One of two covers that close a 65 mm wide, 254 mm high pump, this one shuts the right side and the right half of the rear, lets out the heat of two motors, and leaves the host's connector free; 600 are needed a year. From the front face, the centre line and the bottom edge, its side lies on frame faces 30.95 mm out and meets a rebate in the front plate 13 mm back, but only 6 mm back between 29 and 209 mm up; M2.5 threads wait 17.5 mm back at heights 4.5, 144.5 and 247.5 mm, and in the rear, 8 mm out, at 12, 98, 179 and 244 mm. The rear frame ends 110.5 mm back, a top cover closes at 252.5 mm, the motors stand 51 to 107 mm back at 30 to 81 mm up and 69 to 103 mm back at 198 to 234 mm up, and the connector, 39 mm high and 12.5 mm wide, is centred 140 mm up.

Side and half rear are one sheet with one bend, so the corner has no seam and the connector's opening is split between the two covers. Either cover then comes off without unplugging the board.

It is 1.5 mm 5052, laser-cut, bent and powder-coated. On frame faces 30.95 mm out, this brings the outside level with the 65 mm front. Its front edge follows the plate's stepped rebate with a 0.4 mm gap, which leaves room for the coating.

Five slots of 38 x 6.5 mm lie beside the lower motor, with 4.5 mm of metal between them: about 1,190 mm² of opening. Four shorter ones in the rear serve the upper motor.

The half window is 44 mm high and reaches 7 mm out, so the connector's flange and jack screws stay clear. Seven countersunk M2.5 screws sit flush; their 0.95 mm deep cones fit within the sheet.

The model, in CadQuery:

```python
"""Right cover."""

import cadquery as cq

WIDTH, DEPTH, HEIGHT = 65, 112, 254
SHEET, BEND_R = 1.5, 1.5
HALF = WIDTH / 2
FRAME_TOP = HEIGHT - SHEET
REAR_Y = DEPTH - SHEET  # inside of the rear wall, where the two side covers meet
SEAM = 0.4
COVER_TOP = FRAME_TOP - 0.2
COVER_SCREW_Y, COVER_SCREW_Z = 17.5, (4.5, 144.5, 247.5)
REAR_SCREW_X, REAR_SCREW_Z = (-8, 8), (12, 98, 179, 244)
VENT_LENGTH, VENT_WIDTH, VENT_Y = 38, 6.5, 81.3
VENT_Z = [33 + 11 * k for k in range(5)]
REAR_VENT_LENGTH, REAR_VENT_X, REAR_VENT_Z = 19, 15, [195 + 11 * k for k in range(4)]
PLATE_THIN = 6
CHEEK_Y = 13
CHEEK_Z = (29, 209)
DSUB_Z = 140
CLEAR = {2: 2.2, 2.5: 2.9, 3: 3.4, 4: 4.5}
COUNTERSINK = 4.8


def outline(corners):
    """A sketch from corners (x, y) or (x, y, radius)."""
    points = [corner[:2] for corner in corners]
    sketch = cq.Sketch().polygon(points + points[:1])
    for x, y, radius in (corner for corner in corners if len(corner) == 3):
        sketch = sketch.vertices(cq.selectors.NearestToPointSelector((x, y, 0))).fillet(radius).reset()
    return sketch


def box_corners(x0, x1, y0, y1, radius):
    return [(x0, y0, radius), (x1, y0, radius), (x1, y1, radius), (x0, y1, radius)]


COVER_EDGE = [(CHEEK_Y + SEAM, 0, 0.5), (CHEEK_Y + SEAM, CHEEK_Z[0] + SEAM, 1.6), (PLATE_THIN + SEAM, CHEEK_Z[0] + SEAM, 1.8),
              (PLATE_THIN + SEAM, CHEEK_Z[1] - SEAM, 1.8), (CHEEK_Y + SEAM, CHEEK_Z[1] - SEAM, 1.6), (CHEEK_Y + SEAM, COVER_TOP, 0.5)]
DSUB_WINDOW = box_corners(-7, 7, DSUB_Z - 22, DSUB_Z + 22, 2)

inner = HALF - SHEET
side_wall = cq.Workplane("YZ", origin=(HALF, 0, 0))
rear_wall = cq.Workplane("ZX", origin=(0, DEPTH, 0))  # local x is up

cover = (
    cq.Workplane("XY")
    .placeSketch(outline([(HALF, 0), (HALF, DEPTH, SHEET + BEND_R), (SEAM / 2, DEPTH), (SEAM / 2, REAR_Y), (inner, REAR_Y, BEND_R), (inner, 0)]))
    .extrude(COVER_TOP)
)
cover = cover.intersect(
    cq.Workplane("YZ").placeSketch(outline(COVER_EDGE + [(DEPTH + 1, COVER_TOP), (DEPTH + 1, 0)])).extrude(WIDTH)
)

vents = cq.Workplane("YZ").pushPoints([(VENT_Y, z) for z in VENT_Z]).slot2D(VENT_LENGTH, VENT_WIDTH).extrude(WIDTH)
rear_vents = (
    cq.Workplane("XZ", origin=(0, DEPTH, 0))
    .pushPoints([(REAR_VENT_X, z) for z in REAR_VENT_Z])
    .slot2D(REAR_VENT_LENGTH, VENT_WIDTH)
    .extrude(SHEET)
)
dsub_window = cq.Workplane("XZ", origin=(0, DEPTH, 0)).placeSketch(outline(DSUB_WINDOW)).extrude(SHEET)
cover = cover.cut(vents).cut(rear_vents).cut(dsub_window)

# Three screws on the side wall and four on the rear wall
cover = (
    cover.copyWorkplane(side_wall)
    .pushPoints([(COVER_SCREW_Y, z) for z in COVER_SCREW_Z])
    .cskHole(CLEAR[2.5], COUNTERSINK, 90)
    .copyWorkplane(rear_wall)
    .pushPoints([(z, REAR_SCREW_X[1]) for z in REAR_SCREW_Z])
    .cskHole(CLEAR[2.5], COUNTERSINK, 90)
)

result = cover
```
